This is the straight side of a zither's sound box, joining the head block to the tail block. Origin at the head/bass corner on the soundboard's top, x to the tail, y inward, in mm.
- Glued between two panels, 4 to 29 below the origin; its outer face is the box's side, y = 0.
- It bears endwise on block shoulders at x = 28 and x = 420. The block rebates are 20 wide, with inside corners of 6 mm radius.
- String pull gives about 1 kN of compression along it.
- Two braces, 10 wide and 12 high, lie under the upper panel at x = 250 and 330. Their square ends reach y = 15.
- Two 3 mm wood screws come down at x = 262.5 and 339.5, y = 11, to 18 below the origin. They hold the chord action.
- 6 mm dowels pass through at (75,10) and (375,10).
- 3,000 a year.

Compression along the piece calls for straight grain, so the rail is maple with its grain lengthwise, 392 mm from shoulder to shoulder. Maple also holds the screws of the chord action.

The full section, 20 x 25 mm, sees 1,000 / 500 = 2 MPa. At a brace seat 398 mm² remain, or 2.5 MPa, and at a dowel hole 348 mm², or 2.9 MPa, so both can be cut without making the rail wider.

Each seat is 10.2 mm wide and 12 mm deep. A round cutter can't make a square corner, so the seat runs 3.5 mm past the brace's end, and the rounding lies beyond the brace. The two inner corners of the rail are rounded to 6 mm to match the rebates.

Screw pilots are 2.1 mm wide and go 1 mm deeper than the screw tips. The dowel holes go right through at 6.1 mm. Profile, seats and dowel holes are routed in one set-up; the outer face is trimmed with the panels and lacquered.

The part in OpenSCAD (millimetres):

```openscad
// Bass rail.

$fn = 96;

LENGTH = 448;
FRAME_T = 25;
BOARD_T = 4;
PIN_BLOCK_W = 40;
TAIL_BLOCK_W = 40;
RAIL_W = 20;
REBATE = 12;
REBATE_R = 6;
DOWEL_HOLE = 6.1;
DOWELS = [[75, 10], [375, 10]];
SOUND_HOLE_X = 290;
// both ends of the braces are let into the rails
BRACE_W = 10;
BRACE_H = 12;
BRACE_OFF = 40;
BRACE_IN = 5;
SEAT_PLAY = 0.2;
SEAT_R = 3.5;
ACTION_X = 301;
HOLDER_H = 32;
HOLDER_INSET = 1;
HOLDER_SCREW = [38.5, 10];
HOLDER_SCREW_L = 50;
SCREW_PILOT = 2.1;
BRACE_XS = [for (s = [-1, 1]) SOUND_HOLE_X + s * BRACE_OFF];
BASS_RAIL = [PIN_BLOCK_W - REBATE, LENGTH - TAIL_BLOCK_W + REBATE];
RAIL_PILOT_L = HOLDER_SCREW_L - HOLDER_H + 1;
HOLDER_SCREWS = [for (s = [-1, 1]) [ACTION_X + s * HOLDER_SCREW[0], HOLDER_INSET + HOLDER_SCREW[1]]];
EPS = 0.01;

// A drilled hole with its 118 degree point, from 2 above the soundboard's top; depth counts from that top.
module drill(d, depth) {
    rotate_extrude()
        polygon([[0, 2], [0, -depth - d / 2 / tan(59)], [d / 2, -depth], [d / 2, 2]]);
}

// Notches for the ends of the braces, in the rail whose inner face lies at y.
module brace_seats(y) {
    for (x = BRACE_XS)
        translate([x, y, -BOARD_T - BRACE_H])
            linear_extrude(BRACE_H + EPS)
                offset(r = SEAT_R) offset(delta = -SEAT_R)
                    square([BRACE_W + SEAT_PLAY, 2 * (BRACE_IN + SEAT_R)], center = true);
}

// the corners at the inner face are rounded to sit in the rebates
module rail_profile() {
    x0 = BASS_RAIL[0];
    x1 = BASS_RAIL[1];
    hull() {
        translate([x0, 0])
            square([x1 - x0, RAIL_W - REBATE_R]);
        for (x = [x0 + REBATE_R, x1 - REBATE_R])
            translate([x, RAIL_W - REBATE_R])
                circle(r = REBATE_R);
    }
}

difference() {
    translate([0, 0, -BOARD_T - FRAME_T])
        linear_extrude(FRAME_T)
            rail_profile();

    brace_seats(RAIL_W);

    for (p = DOWELS)
        translate([p[0], p[1], -BOARD_T - FRAME_T - EPS])
            cylinder(d = DOWEL_HOLE, h = FRAME_T + 2 * EPS);

    for (p = HOLDER_SCREWS)
        translate([p[0], p[1], 0])
            drill(SCREW_PILOT, RAIL_PILOT_L);
}
```
